Two of these hold the battery in a serving robot, one at each end of the pack, so we need 4,000 a year. The front one comes off whenever the battery is changed, with a hex key from above.

Measure from the pack's end face and from the steel floor plate. The pack's top is 99.5 mm up. Between this part and the pack go two foam pads, 76 by 16 and 3 mm thick, one on the end face and one on top; each should work at 2 mm. The floor has M5 threads 17 mm out from the end face, 33 mm either side of the middle. Sliding strips start 46 mm either side of the middle, and at the rear a case stands 29 mm from the pack. Plugs on the pack's top begin 47 mm in from its end.

The pack weighs 6.5 kg. Allow for a knock of 1 g lengthways.

One strip of 2 mm steel, laser-cut and bent twice, does the whole job: a foot on the floor, an upright at the pack's end and a lip over its top. It needs no welding, and the same piece serves front and rear.

The upright's face stands 2 mm from the pack and the lip's underside 2 mm above it, so both pads are squeezed from 3 to 2 mm. The lip reaches 22 mm over the pack, enough for its pad and well short of the plugs. The foot ends 26 mm from the pack, 3 mm before the case behind it. At 84 mm wide, the clamp passes between the sliding strips.

A 1 g knock puts 64 N on the upright, about 50 mm above the foot's bend. That makes 3.2 N m. At the foot's screw holes 73 × 2² / 6 = 49 mm³ remain, so the stress is 65 MPa, which the steel stands easily. Powder coating protects it.

The model, in CadQuery:

```python
"""Battery clamp. The origin lies on the floor plate, 2 mm out from the pack's end face; y points away from the pack, z up."""

import cadquery as cq

SHEET_T = 2
PLATE_Z = 99
PLATE_T = 6
PLATE_TOP = PLATE_Z + PLATE_T
BATTERY_SIZE = (180, 220, 98)
LINING_T = 1.5
PAD_T = 3
PAD_SQUEEZE = 1
BATTERY_Z, PAD_ROOM = PLATE_TOP + LINING_T, PAD_T - PAD_SQUEEZE
BATTERY_TOP = BATTERY_Z + BATTERY_SIZE[2]
CLAMP_W, CLAMP_LIP, CLAMP_BOLT = 84, 24, (33, 15)
CLAMP_H = BATTERY_TOP + PAD_ROOM - PLATE_TOP
CLEAR = {2.2: 2.6, 3: 3.4, 3.5: 4, 4: 4.5, 5: 5.5, 6: 6.6, 8: 9}  # clearance holes, ISO 273 medium


def mirrored(*points):
    return [(s * x, y) for x, y in points for s in (1, -1)]


t, top = SHEET_T, CLAMP_H
foot = CLAMP_BOLT[1] + 9

# The section of the bent strip; the inner radius is one thickness.
clamp = (
    cq.Workplane("YZ")
    .moveTo(foot, 0)
    .lineTo(2 * t, 0)
    .tangentArcPoint((0, 2 * t), relative=False)
    .lineTo(0, top - t)
    .tangentArcPoint((-t, top), relative=False)
    .lineTo(-CLAMP_LIP, top)
    .lineTo(-CLAMP_LIP, top + t)
    .lineTo(-t, top + t)
    .tangentArcPoint((t, top - t), relative=False)
    .lineTo(t, 2 * t)
    .tangentArcPoint((2 * t, t), relative=False)
    .lineTo(foot, t)
    .close()
    .extrude(CLAMP_W / 2, both=True)
)

bolt_holes = cq.Workplane("XY").pushPoints(mirrored(CLAMP_BOLT)).circle(CLEAR[5] / 2).extrude(t)

result = clamp.cut(bolt_holes)
```
